A prosthetic hand has its five servos in the palm, and this part closes them in from below and passes on their heat. Datum: centre of the wrist's front face; x to the fingertips, y to the little finger, z up; mm.

- Opening in the palm: x 2.4 to 65.6, from y −34.6 out to the far flank, seat at z −7. The outside continues the palm's: lowest at z −23 up to x 53, rising to −13 at x 65, with a rounded far side.
- M2.5 x 8 screws from below into 4 mm inserts at (9, −25), (8.5, 18), (61.5, −15.5), (61.5, 13.5).
- An aluminium plate 1 thick, within x 4 to 52 and y −27 to 22, is glued in with its underside at z −21.2. Pads 1 thick join it to the servos' feet.
- Servos may reach 77 °C.
- The wearer leans on the palm with 100 N.
- 40 a year.

Heat picks the material. At 77 °C PETG would soften, while ASA keeps its shape to 95 °C, so the cover is printed in ASA, rim down on inner supports, and painted.

The shape is a shell that continues the palm, with a 0.2 mm seam and a wall of 2.1 mm. Its rim bears on the palm's seat, so a lean goes into the palm by pressing and not through the screws. Along the thumb's side and at the wrist end, 1 mm lands blunt the edges that would otherwise run out sharp.

The heat plate lies in a shallow pocket, 0.3 mm larger all round, which places it for gluing. Under most of it 1.8 mm of plastic stays, less at the rounded far side, which keeps the way to the outside air short.

The four screws pass 2.9 mm holes and bear on 4 mm of plastic, which leaves 4 mm of thread for the inserts. Their heads lie in recesses that run out to the cover's edge, 5.4 mm wide at the front two and taking in the whole corner at the rear two, so nothing stands out of the palm.

The part in build123d (millimetres):

```python
"""Palm cover. The origin lies 2 mm behind the wrist's front face, so each x here is 2 more than in the brief."""

import functools
import math
from build123d import *

SEAM = 0.2  # gap round covers
SLIP = 0.3  # play across pockets and spigots
LAND = 1  # flat on an edge that would run out sharp
LID_CLEAR = 2.9
LID_SINK = 5.4
LID_GRIP = 4
WRIST_X = 2
PALM = [
    # x, far side, top, crease on the back, near side, its top, its foot, where the underside begins, bottom, blend of the far corners
    (WRIST_X, 22.5, 22, -15, -24.5, 10, -10, -12, -23, 17),
    (12, 24, 21.5, -24, -43.5, 11.5, -6, -28, -23, 13),
    (26, 26.5, 21, -31, -43.5, 13.5, -10, -35, -23, 11),
    (42, 29.5, 20, -36, -43.5, 15.5, -9, -34, -23, 11),
    (55, 32.5, 19.5, -37.5, -43.5, 16.5, -4, -30.5, -23, 11),
    (67, 35, 19, -37.5, -43.5, 16.5, -4, -33, -13, 10),
    (77, 37.5, 18.5, -37, -43, 16.5, -2, -36, -6, 7),
    (88, 38, 18.5, -36, -42, 16.5, 0, -36, -4, 6),
]
PALM_WALL, ROOM_END, ROOM_TOP = 2.1, 63, 13.8
COVER_Z, COVER_Y, COVER_X = -7, -34.4, (4.6, 67.4)
COVER_SCREWS = {(11, -25): (-1, -1), (10.5, 18): (-1, 1), (63.5, -15.5): (1, 0), (63.5, 13.5): (1, 0)}  # place: the way to its wall
SERVO_BASE = 21
BED_Z = 1.8
PLATE = [(6, -12), (23, -27), (44, -27), (54, -23), (54, 22), (22, 19), (6, 10)]  # the corners of the heat plate, which lies in the palm's cover
PLATE_T, PLATE_R, HEAT_PAD = 1, 2, (20, 10, 1)  # a putty pad of 1.5, as pressed between a servo's foot and the plate
PLATE_Z = BED_Z - SERVO_BASE - HEAT_PAD[2] - PLATE_T


def rod(a, b, d):
    """A cylinder from point a to point b."""
    way = Vector(b) - Vector(a)
    return Solid.make_cylinder(d / 2, way.length, Plane(a, z_dir=way))


def posts(places, z0, z1, d):
    """Upright cylinders between two heights."""
    return [rod((x, y, z0), (x, y, z1), d) for x, y in places]


def ears(places, z0, z1, d):
    """Upright posts that run on into the wall or corner beside them."""
    reach = 16
    with BuildPart() as ear:
        with BuildSketch(Plane.XY.offset(z0)):
            for (x, y), (u, v) in places.items():
                with Locations((x + u * reach / 2, y + v * reach / 2)):
                    RectangleRounded(d + abs(u) * reach, d + abs(v) * reach, d / 2 - 0.1)
        extrude(amount=z1 - z0)
    return ear.solids()


def prism(solid, plane, length):
    """A solid's section in this plane, drawn out along the plane's normal."""
    return [Solid.extrude(face, plane.z_dir * length) for face in solid.intersect(Face.make_rect(400, 400, plane)).faces()]


def slab(x, y, z):
    """A box between these limits."""
    return Solid.make_box(x[1] - x[0], y[1] - y[0], z[1] - z[0], Plane((x[0], y[0], z[0])))


def even(rows, count):
    """Rows at even steps, on curves that pass through the given ones and never overshoot them."""
    steps = [math.hypot(b[0] - a[0], max(abs(v - u) for u, v in zip(a[1:], b[1:]))) for a, b in zip(rows, rows[1:])]
    rates = [[(v - u) / h for u, v in zip(a, b)] for a, b, h in zip(rows, rows[1:], steps)]
    slopes = [rates[0], *([2 * p * q / (p + q) if p * q > 0 else 0 for p, q in zip(a, b)] for a, b in zip(rates, rates[1:])), rates[-1]]
    out = []
    for i in range(count):
        s, k = i * sum(steps) / (count - 1), 0
        while k < len(steps) - 1 and s > steps[k]:
            s, k = s - steps[k], k + 1
        t, h = s / steps[k], steps[k]
        ends = zip(rows[k], rows[k + 1], slopes[k], slopes[k + 1])
        out.append([(1 + 2 * t) * (1 - t) ** 2 * a + t * (1 - t) ** 2 * h * p + t * t * (3 - 2 * t) * b + t * t * (t - 1) * h * q for a, b, p, q in ends])
    return out


def rounded(plane, corners):
    """A polygon of corners (u, v, setback), each blended from that far along its sides."""
    points = [Vector(u, v) for u, v, _ in corners]
    blends = []
    for k, p in enumerate(points):
        back, ahead = (side * min(corners[k][2] / side.length, 0.47) for side in (points[k - 1] - p, points[(k + 1) % len(points)] - p))
        blends.append((p + back, p, p + ahead))
    edges = []
    for k, blend in enumerate(blends):
        edges += [Edge.make_bezier(*blend), Edge.make_line(blend[2], blends[(k + 1) % len(blends)][0])]
    return plane * Wire(edges)


def palm_loft(wall=0.0):
    """The back of the hand with its crease and sloping facet; with wall, the room inside."""
    rows = even(PALM, 20)
    sections = []
    for k, (x, far, top, crease, near, near_top, foot, under, bottom, blend) in enumerate(rows[:-3] if wall else rows):
        a, b = rows[max(k - 1, 0)], rows[min(k + 1, len(rows) - 1)]
        inset = [wall * math.hypot(1, (v - u) / (b[0] - a[0])) for u, v in zip(a, b)]
        far, top, crease, near, bottom = far - wall, top - wall, crease + 0.3 * wall, near + inset[4], bottom + inset[8]
        near_top, foot, under = near_top - 0.6 * wall, foot + 0.5 * inset[8], under + 0.5 * inset[4]
        chine = math.hypot(under - near, foot - bottom)
        corners = [(far, bottom, blend - wall), (far, top - 1, blend - wall), (0.3 * far + 0.7 * crease, top + 0.3, 7), (crease, top - 0.8, 1.2)]
        corners += [(near, near_top, 2.6 - wall / 2), (near, foot, 0.35 * chine), (under, bottom, 0.35 * chine)]
        sections.append(rounded(Plane.YZ.offset(x), corners))
    return Solid.make_loft(sections)


@functools.cache
def palm_bodies():
    """The palm's outer body, and the room in it. The flank that carries the thumb is left full."""
    with BuildPart() as room:
        add(palm_loft(PALM_WALL))
        with BuildSketch(Plane.XZ.offset(SEAM - COVER_Y)):
            rear = COVER_X[0] - SEAM
            Polygon((rear, -40), (ROOM_END, -40), (ROOM_END, ROOM_TOP), (ROOM_END - 9, ROOM_TOP), (ROOM_END - 19, ROOM_TOP + 8), (rear, ROOM_TOP + 8), align=None)
        extrude(amount=-100, mode=Mode.INTERSECT)
    return palm_loft(), room.part


def plate_outline(play=0):
    with BuildSketch() as outline:
        Polygon(*PLATE, align=None)
        fillet(outline.vertices(), PLATE_R)
        if play:
            offset(amount=play)
    return outline.sketch


outer, room = palm_bodies()
hollow = room.cut(*ears(COVER_SCREWS, -30, 0, LID_SINK + 2.6))
lands = prism(hollow, Plane.XZ.offset(-COVER_Y - LAND), LAND) + prism(hollow, Plane((COVER_X[0] + LAND, 0, 0), z_dir=(-1, 0, 0)), LAND)
with BuildPart() as cover:
    add(outer & slab(COVER_X, (COVER_Y, 60), (-40, COVER_Z)))
    add(hollow, mode=Mode.SUBTRACT)
    add(lands, mode=Mode.SUBTRACT)
    extrude(Pos(0, 0, PLATE_Z) * plate_outline(SLIP), amount=PLATE_T + HEAT_PAD[2], mode=Mode.SUBTRACT)
    add(posts(COVER_SCREWS, COVER_Z, -30, LID_CLEAR) + ears(COVER_SCREWS, -30, COVER_Z - LID_GRIP, LID_SINK), mode=Mode.SUBTRACT)

result = cover.part
```
